- Closes a small gearbox that moves a satellite telescope's focus, holds one bearing of its gear nut, and carries the motor.
- Datum: nut axis, and the gearbox rim on which the lid lies.
- Rim: 64 wide, from 32 below the axis to 54 above it. M3 threads 27 to either side, at 27 below and 49 above.
- Bearing on the nut: 10 × 19 × 5, starting at the rim plane. It needs an end push of 15 N from a wave washer, 0.8 high when fitted. The nut's other bearing sits in the gearbox, 30 from this one, centre to centre.
- A rod 5 across passes out along the nut axis.
- Motor: axis 31.25 above the nut's, locating boss 16 across and 2 high, two M3 screws 36 apart. Its mounting face is 8 from the rim plane. It should come out with its 13.5 mm pinion attached.
- Works in vacuum. One a year.

Bearing seat and motor hole set the gear mesh, so both belong in one piece, cut in one set-up. I mill the lid from 6061-T6 plate, 64 × 86 and 8 thick, which puts the motor at its required distance.

The bearing seat is bored 19.02, a sliding fit, and 5.8 deep: 5 for the bearing and 0.8 for the washer. The bearing can then move under the washer's push and take up end play. Behind it the hole narrows to 16, leaving a 1.5 mm ledge for the washer and ample room for the rod.

The motor's hole is also 16. It centres the boss, and the 13.5 mm pinion passes through it, so the motor can be changed without opening the gearbox. Four clearance holes meet the rim's threads, and two M3 threads hold the motor. The clearance holes don't locate the lid: on them alone it can shift 0.2 mm either way, and over the 30 mm between the nut's bearings that tilts the nut by up to 0.4 degrees, more than such bearings should run at. So two pins, 3 across and 12 long, locate it in opposite corners: one 29 to the right and 44 above the nut axis, the other 29 to the left and 22 below.

Their holes are made before the gears go in. Press a ground bar, 19 across and 35 long, into the gearbox's bearing seat, slip the lid's seat over it and tighten the four screws. Then drill both holes through the lid and 6 deep into the rim, and ream them to a press fit. Take lid and bar off, open the lid's two holes to 3.02, clean out the chips and press the pins into the rim. Bar, pins and bearing each leave the lid's side 0.01 mm of play either way: 0.03 over 30 mm, or 0.06 degrees, which these bearings take with their C4 clearance. I ask the gearbox's designer to add the two holes in the rim, 3 across and 6 deep, and to leave them to be reamed with the lid.

CAD program (build123d, mm):

```python
"""Actuator lid, drawn where it stands in the mechanism: the nut axis is at x 0, y 36, and the rim plane at z 134.
Y points up to the motor, and Z out of the gearbox."""

from functools import cache
from build123d import *

def both(*values):
    return [sign * v for v in values for sign in (-1, 1)]


def grid(xs, ys):
    return [(x, y) for x in xs for y in ys]


CLEAR = {2.5: 2.9, 3: 3.4, 4: 4.5, 5: 5.5, 6: 6.6, 8: 9}
B6800 = (10, 19, 5, 13.2)
SLIDING_SEAT = 0.02
WAVE_H = 0.8
SPINDLE_Z = 36
GEARBOX_X, GEARBOX_Z, GEARBOX_HALF, GEARBOX_FLOOR, LID_X = (101, 134), (4, 90), 32, 8, 142
MODULE = 0.5
TEETH = (25, 100)
STEPPER_Z = SPINDLE_Z + MODULE * sum(TEETH) / 2
STEPPER_FEET = both(18)
LID_SCREWS = grid(both(27), (GEARBOX_Z[0] + 5, GEARBOX_Z[1] - 5))
LID_PIN_D, LID_PINS = 3, [(-29, GEARBOX_Z[0] + 10), (29, GEARBOX_Z[1] - 10)]  # reamed through lid and rim together, with both bearing seats on one bar
CUT = Mode.SUBTRACT
UP = (Align.CENTER, Align.CENTER, Align.MIN)


def rods(d, z0, z1, points=((0, 0),), plane=Plane.XY, mode=Mode.ADD):
    with Locations(*(plane.location * Pos(x, y, min(z0, z1)) for x, y in points)):
        Cylinder(d / 2, abs(z1 - z0), align=UP, mode=mode)


def holes(d, z0, z1, points=((0, 0),), plane=Plane.XY):
    rods(d, z0, z1, points, plane, CUT)


def discs(d, points, mode=CUT):
    with Locations(*points):
        Circle(d / 2, mode=mode)


def windows(size, points, radius=5, mode=CUT):
    with Locations(*points):
        RectangleRounded(size[0], size[1], radius, mode=mode)


GEARBOX_MID, GEARBOX_L = sum(GEARBOX_Z) / 2, GEARBOX_Z[1] - GEARBOX_Z[0]
NUT_SEATS = (GEARBOX_X[0] + GEARBOX_FLOOR - B6800[2], GEARBOX_X[1])
SPINDLE_AT, STEPPER_AT = [(0, SPINDLE_Z)], [(0, STEPPER_Z)]


@cache
def make_actuator_lid():
    with BuildPart() as part:
        with BuildSketch(Plane.XY.offset(GEARBOX_X[1])):
            windows((2 * GEARBOX_HALF, GEARBOX_L), [(0, GEARBOX_MID)], 4, Mode.ADD)
            discs(B6800[1] - 3, SPINDLE_AT + STEPPER_AT)
            discs(CLEAR[3], LID_SCREWS)
            discs(LID_PIN_D + SLIDING_SEAT, LID_PINS)  # the pins are pressed into the rim, and the lid slides over them
            discs(3, grid(STEPPER_FEET, (STEPPER_Z,)))
        extrude(amount=LID_X - GEARBOX_X[1])
        holes(B6800[1] + SLIDING_SEAT, NUT_SEATS[1], NUT_SEATS[1] + B6800[2] + WAVE_H, SPINDLE_AT)
    return part.part


result = make_actuator_lid()
```
